- Job: close the front of a medical trolley cabinet over its electronics, and come off for service with hand tools.
- Datum: centre plane, top of the floor plate, and the sliding head's front plane; sizes in mm, forward positive.
- Shell: two lips with outer faces 121.5 either side, from 12 to 28 forward. M3 nuts in them, 21 forward, at heights 210, 495 and 848. The shell's rim is at 900; a lid closes at 902.
- Tray: an M4 nut behind a face 110.5 forward, on the centre plane, height 10.
- Inside, a stowed camera reaches 106 forward and 84 either side.
- Foot handle: a bar across the front, 148 to 168 forward, at heights 30 to 50.
- An M4 earth stud goes in the left side, 92 forward, height 360.
- Knocks from furniture, dripping fluid, alcohol wiping.
- 100 a year.

The stowed camera sets the depth. With the inner face 110.5 forward, it has 4.5 mm of air. The cover is a plain channel, 247 wide and 900 tall to match the rim, laser-cut from 1.5 mm aluminium, folded twice and powder coated. Two folds need no tooling of their own, and the light sheet is easily lifted away: with the head raised, 30 mm forward, clear of the lips, then 60 mm up and out over the foot handle's bar.

Its sides go over the shell's lips and take three M3 screws each. Those holes are 3.8 mm, which leaves room for folding error over the 900 mm length. One M4 screw holds the foot of the wide front face against the tray. The rear edges stop 13.5 forward, 1.5 mm short of the shell, so they never bind there. The sides are 244 mm apart inside, 1 mm more than the lips measure outside. At 243 mm they would bind, as the powder takes about 0.08 mm on each side; now 0.42 mm of air is left on each side, and the screws draw the sides in.

The inside bend radius is 3 mm. A 4 mm hole in the left side takes the pressed earth stud flush, so the loose metal cover can stay earthed. The stud is pressed in before coating, and its thread and the inner face round it are masked, or the powder would insulate the earth lead's tag.

The model, in CadQuery:

```python
"""Front cover. The origin is the brief's datum, but forward is -y."""

import cadquery as cq

CLEAR = {3: 3.4, 4: 4.5, 5: 5.5, 8: 8.5}  # clearance holes

SHELL_H = 900
COVER_T, COVER_R, COVER_X, COVER_FRONT, COVER_END = 1.5, 3, 123.5, -112, -13.5  # each side is folded 0.5 clear of its lip, for the powder
COVER_SCREWS = [(-21, z) for z in (210, 495, 848)]
COVER_FOOT_SCREW = (0, 10)
COVER_STUD = (-92, 360)

inside = (
    cq.Workplane("XY", origin=(0, COVER_FRONT + COVER_T, 0))
    .box(2 * (COVER_X - COVER_T), COVER_END - COVER_FRONT - COVER_T, SHELL_H, centered=(True, False, False))
    .edges("|Z and <Y")
    .fillet(COVER_R)
)
cover = (
    cq.Workplane("XY", origin=(0, COVER_FRONT, 0))
    .box(2 * COVER_X, COVER_END - COVER_FRONT, SHELL_H, centered=(True, False, False))
    .edges("|Z and <Y")
    .fillet(COVER_R + COVER_T)
    .cut(inside)
)

screws = cq.Workplane("YZ").pushPoints(COVER_SCREWS).circle((CLEAR[3] + 0.4) / 2).extrude(COVER_X + 1, both=True)
foot_screw = cq.Workplane("XZ").center(*COVER_FOOT_SCREW).circle(CLEAR[4] / 2).extrude(1 - COVER_FRONT)
stud = cq.Workplane("YZ").center(*COVER_STUD).circle(4 / 2).extrude(-COVER_X - 1)  # for the flush earth stud

result = cover.cut(screws).cut(foot_screw).cut(stud)
```
